- Grips and seals the top of any serological pipette, 4.8 to 8.0 mm across, pushed up from below with at most 25 N.
- It carries a full 100 mL pipette, about 2.5 N, and seals 30 kPa either way.
- Datum: the floor of the nose cone it stands in, which has a 9.6 mm hole. The cone's inside is 14.3 mm across at the floor and widens evenly to 18.4 at 34 mm up.
- A disc filter lies on top, its face 39.0 mm above the floor. Its Luer tip points down: 4.44 mm across at the face, 3.96 at the end, 8 mm long. That joint must seal too.
- Comes out by hand; autoclaved at 121 °C for 20 minutes.
- 20,000 a year.

Silicone stretches this far and still stands repeated steam. One taper serves every pipette: 9.3 mm at the mouth, 4.3 mm at 22 mm deep. An 8 mm top meets it 5.7 mm in, a 4.8 mm top at 19.8. Pushed on to 12 mm, the large one stretches the bore by about a fifth, for an estimated 21 N.

Held so shallowly, the 8 mm top would wag. Six ribs in the mouth, 7.8 mm across their crests, steady it. They run out into the taper about 9 mm deep, so the sealing ring beyond them is unbroken.

The upper end is a socket about 0.4 mm smaller than the Luer tip all along. The body is 39.3 mm long, so the filter presses it by 0.3 mm.

Outside it is 12.4 mm across, with five ribs that follow the cone and stand 0.2 mm larger in radius. They hold it firmly but let it be pulled out. It is pressed round a single core pin, which keeps flash out of the bore; two pins would meet at the 3.5 mm neck, 9 mm below the top, and leave flash there. The pin's 4.0 mm upper end strips out through the neck, which stretches by a seventh.

The part in FreeCAD (millimetres):

```python
"""Pipette holder."""

import FreeCAD as App
import Part
from FreeCAD import Vector

PAD_Y = -26
COLLAR_H = 7.5
CONE_RIM = 6.2
CONE_L = 40
CONE_TOP = 21.6
CONE_TIP = 17.5
CONE_WALL = 1.7
FILTER_Y = -32.8
NOSE_L, RIB_CREST = 22, [(3.6, 10), (3.9, 1.5)]  # radius and depth of the holder's inner ribs
SEAM_Y = PAD_Y - COLLAR_H
HOLDER_Y = SEAM_Y - CONE_L + CONE_WALL


def turned(*points, arc=360):
    """A body of revolution about z, from (radius, z) corners."""
    corners = [Vector(x, 0, z) for x, z in points]
    profile = Part.Face(Part.makePolygon(corners + corners[:1]))
    return profile.revolve(Vector(0, 0, 0), Vector(0, 0, 1), arc)


def cone_bore(z):
    """The cone's inner radius at z below its seam."""
    return (CONE_TIP + (CONE_TOP - CONE_TIP) * (CONE_L + z) / (CONE_L - CONE_RIM)) / 2 - CONE_WALL


length, r = FILTER_Y - HOLDER_Y + 0.3, 6.2

# Serological pipette nose, 9.3 to 4.3 over 22; above it the socket for the filter's Luer cone
bore = turned((0, 0), (9.3 / 2, 0), (4.3 / 2, NOSE_L), (1.75, length - 9), (2, length), (0, length))

# Six drafted ribs in the mouth steady an 8 mm top, and run out into the taper before it seals
rib = turned((5, 0), (5, 10), *RIB_CREST, arc=30)
bore = bore.cut([rib.rotated(Vector(0, 0, 0), Vector(0, 0, 1), angle) for angle in range(0, 360, 60)])

grips = []
for z in range(1, 30, 7):  # ribs that grip in the cone
    crest = cone_bore(HOLDER_Y - SEAM_Y + z + 1) + 0.2
    grips.append(turned((r - 1, z), (crest, z + 0.4), (crest, z + 1.6), (r - 1, z + 2)))

holder = Part.makeCylinder(r, length).multiFuse(grips).removeSplitter().cut(bore)

result = holder.removeSplitter()
Part.show(result)
```
